- End disc of a needle seal pack; rinses the needle. The same part closes both ends, turned about y. 1,200 a year.
- Datum: face on the 30 mm seal body, needle (1.6 mm) on the axis. Metal must clear it by 0.2 mm.
- Below the datum: a 6.0 mm pocket with a 6 x 1 O-ring at its mouth and a spacer 2.5 mm down, which pushes back with 1,080 N.
- Above: a mounting block at z 7 with a 15 mm hole, 4.5 mm deep.
- Holds a frit 5 x 3.5, on it a wiper 7 x 1, pressed by an M8 x 0.75 retainer 6.5 mm long under its head.
- Solvent passes between a 2 mm tube from +y and a 3 mm tube at (0, -7) that enters 1.6 mm and has a 3 x 1 O-ring.
- Screws on an 11.5 mm radius: M3 at 30, 150 and 270 degrees; M2.5 at 210 and 330, one from each end.

Solvents and salt buffers ask for 316, and nearly everything is round about the needle, so it is turned; screw holes and passages are milled after.

A 5.95 mm spigot, 2.5 mm long, carries the spacer's push. Behind it 3.5 mm of steel is left under the frit pocket: 1,080 N over a 5.05 mm circle of that depth is 19 MPa in shear. The needle's hole is 2 mm.

From the boss the bore steps down from thread to a 5.05 mm frit pocket. The step is the shoulder that the wiper is pressed on, so the frit is not crushed. One 2.05 mm cross hole at z 2.5 runs from the tube's side through the frit pocket to the passage at (0, -7), so all solvent must pass the frit. A shoulder 1.8 mm deep stops the 3 mm tube.

The 14.95 mm boss centres the pack in the block. One M2.5 hole is tapped and the other counterbored, so two identical discs clamp each other.

The model, in build123d:

```python
"""Wash body. The retainer presses the washer on a shoulder round the frit. Each body gives one stack screw its seat and the other its thread."""

import functools
import math
from build123d import *

CLEAR = {2.5: 2.9, 3: 3.4, 4: 4.5}
EDGE = 0.3  # broken edges and lead-ins
SMALL_CBORE = 5
PACK_D = 30
PACK_CIRCLE = 11.5
PACK_ANGLES = (30, 150, 270)
STACK_SCREW, STACK_ANGLES, STACK_CBORE_DEEP = 2.5, (330, 210), 2.7
WASH_THICK, WASH_BOSS, WASH_TOP, WASH_FLOOR, WASH_SPIGOT, SLIP = 7, 15, 11.5, 1, 2.5, 0.05
NEEDLE_HOLE = 2  # in the wash bodies: the needle runs on polymer only, and clears the steel by 0.2 a side
JACKET_D = 6
RETAINER_D = 8
RETAINER_PITCH = 0.75
FRIT_D = 5
FRIT_HIGH = 3.5
STUB_D = 2
STUB_Z = 2.5
TRANSFER_D = 3
TRANSFER_BORE = 1.5
TRANSFER_Y = -7
TRANSFER_STOP = 1.8
TRANSFER_GLAND = (4.6, 1.2)


def stepped(start, *steps, edge=EDGE):
    """Outline (diameter, z) of a turned piece from its steps (diameter, end), with the outer corners broken."""
    points = []
    for k, (d, end) in enumerate(steps):
        before, after = steps[k - 1][0] if k else 0, steps[k + 1][0] if k + 1 < len(steps) else 0
        points += [(d - 2 * edge, start), (d, start + edge)] if before < d - 2 * edge and edge else [(d, start)]
        points += [(d, end - edge), (d - 2 * edge, end)] if after < d - 2 * edge and edge else [(d, end)]
        start = end
    return points


def section(outline, bore=0):
    """Half section of a round piece about z."""
    with BuildSketch(Plane.XZ) as half:
        points = [(d / 2, z) for d, z in outline]
        ends = [(bore / 2, points[0][1]), *points, (bore / 2, points[-1][1])]
        Polygon(*[p for k, p in enumerate(ends) if k == 0 or p != ends[k - 1]], align=None)
    return half.sketch


@functools.cache
def hole(*outline):
    """The room of a hole that goes down from z = 0, from its (diameter, depth) points."""
    with BuildPart() as room:
        revolve(section([(d, -depth) for d, depth in outline]), Axis.Z)
    return room.part


def point(d):
    return d / 2 / math.tan(math.radians(59))


def drilled(d, depth):
    return hole((d, 0), (d, depth), (0, depth + point(d)))


def facing(at, normal):
    return Location(Plane(at, z_dir=normal))


def sink(room, *places):
    with Locations(*places):
        add(room, mode=Mode.SUBTRACT)


def circle(radius, angles):
    return [(radius * math.cos(math.radians(a)), radius * math.sin(math.radians(a))) for a in angles]


DOWN = (0, 0, -1)
BACK = (0, 1, 0)
PACK_SCREWS = circle(PACK_CIRCLE, PACK_ANGLES)
STACK_CLEAR, STACK_TAPPED = circle(PACK_CIRCLE, STACK_ANGLES)
WASH_BODY = stepped(-WASH_SPIGOT, (JACKET_D - SLIP, 0), (PACK_D, WASH_THICK), (WASH_BOSS - SLIP, WASH_TOP))
WASHER_Z = WASH_FLOOR + FRIT_HIGH
WASHER_POCKET, RETAINER_TAP = RETAINER_D - RETAINER_PITCH, WASH_TOP - WASHER_Z - 1.6 * RETAINER_PITCH
STUB_DEEP = PACK_D / 2 - TRANSFER_Y

with BuildPart() as body:
    revolve(section(WASH_BODY, NEEDLE_HOLE), Axis.Z)
    sink(hole((RETAINER_D, 0), (RETAINER_D, RETAINER_TAP), (WASHER_POCKET, RETAINER_TAP), (WASHER_POCKET, WASH_TOP - WASHER_Z), (FRIT_D + SLIP, WASH_TOP - WASHER_Z), (FRIT_D + SLIP, WASH_TOP - WASH_FLOOR)), (0, 0, WASH_TOP))
    sink(hole((SMALL_CBORE, 0), (SMALL_CBORE, STACK_CBORE_DEEP)), (*STACK_CLEAR, WASH_THICK))
    for d, places in ((CLEAR[3], PACK_SCREWS), (CLEAR[STACK_SCREW], [STACK_CLEAR]), (STACK_SCREW, [STACK_TAPPED])):
        with Locations(*places):
            Hole(d / 2)
    for d, deep in (TRANSFER_GLAND, (TRANSFER_D + SLIP, TRANSFER_STOP)):
        sink(hole((d, 0), (d, deep)), facing((0, TRANSFER_Y, 0), DOWN))
    sink(drilled(TRANSFER_BORE, STUB_Z), facing((0, TRANSFER_Y, 0), DOWN))
    sink(hole((STUB_D + SLIP, 0), (STUB_D + SLIP, STUB_DEEP)), facing((0, PACK_D / 2, STUB_Z), BACK))

result = body.part
```
